- Job: holds a side plate of a pool cleaning robot at a fixed distance from the plastic tub, and locates the plate.
- Datum: the tub's pad, a flat face 16 mm across with an M6 threaded brass insert, 10 deep, flush in its middle.
- The plate's inner face lies 47.2 mm from the pad. The plate is 10 mm thick, of acetal, with a round hole of 10 on the same axis.
- Outside the plate lie a washer 17 across and 3 thick and the head of an M6 screw, 70 long, which reaches the insert.
- Load: when the robot is lifted full, this piece takes up to about 70 N across its axis, at the plate.
- Under chlorinated water all its life.
- 3,000 a year.

The distance of 47.2 mm is the one length that matters, so the piece is turned and faced to it, from 316 because it lives in chlorinated water. The body is 16 across, like the pad, and the bore of 6.6 clears the screw.

A spigot 9.94 across runs through the plate's hole and locates it. It is 9.9 long, 0.1 less than the plate's thickness: the washer grips the plate first and then lands on steel, so the screw cannot crush the acetal.

The spacer takes up to 70 N at 52 mm from the pad, 3.7 N m. The hollow section has 390 mm³, so the stress is under 10 MPa. The diameter is there for the foot: to keep the joint shut all round, the screw must press with 3.7 N m x 167 mm² / 390 mm³, some 1,600 N. That is 80 MPa in an M6 screw, which it carries with ease. The shoulder and the spigot's tip are chamfered by 0.5.

CAD program (CadQuery, mm):

```python
"""Spacer. z = 0 is its shoulder, at the plate's inner face; its foot stands on the tub's pad at z = -47.2, and z points outward.
PAD_Y and PLATE_Y are measured from the robot's middle."""

import cadquery as cq

PLATE_Y, PLATE_T = 205.2, 10  # side plates
SPACER_D = 16
PIN_SPIGOT = 10
SPIGOT_L = PLATE_T - 0.1  # spigots run through the side plate, so that their screws cannot crush it
PAD_Y = 158


def make_spacer():
    body = (
        cq.Workplane("XY", origin=(0, 0, PAD_Y - PLATE_Y))
        .circle(SPACER_D / 2)
        .extrude(PLATE_Y - PAD_Y)
        .faces(">Z")
        .edges()
        .chamfer(0.5)
    )
    spigot = (
        cq.Workplane("XY")
        .circle(PIN_SPIGOT / 2 - 0.03)
        .extrude(SPIGOT_L)
        .faces(">Z")
        .edges()
        .chamfer(0.5)
    )
    return body.union(spigot).faces(">Z").workplane(origin=(0, 0, 0)).hole(6.6)


result = make_spacer()
```
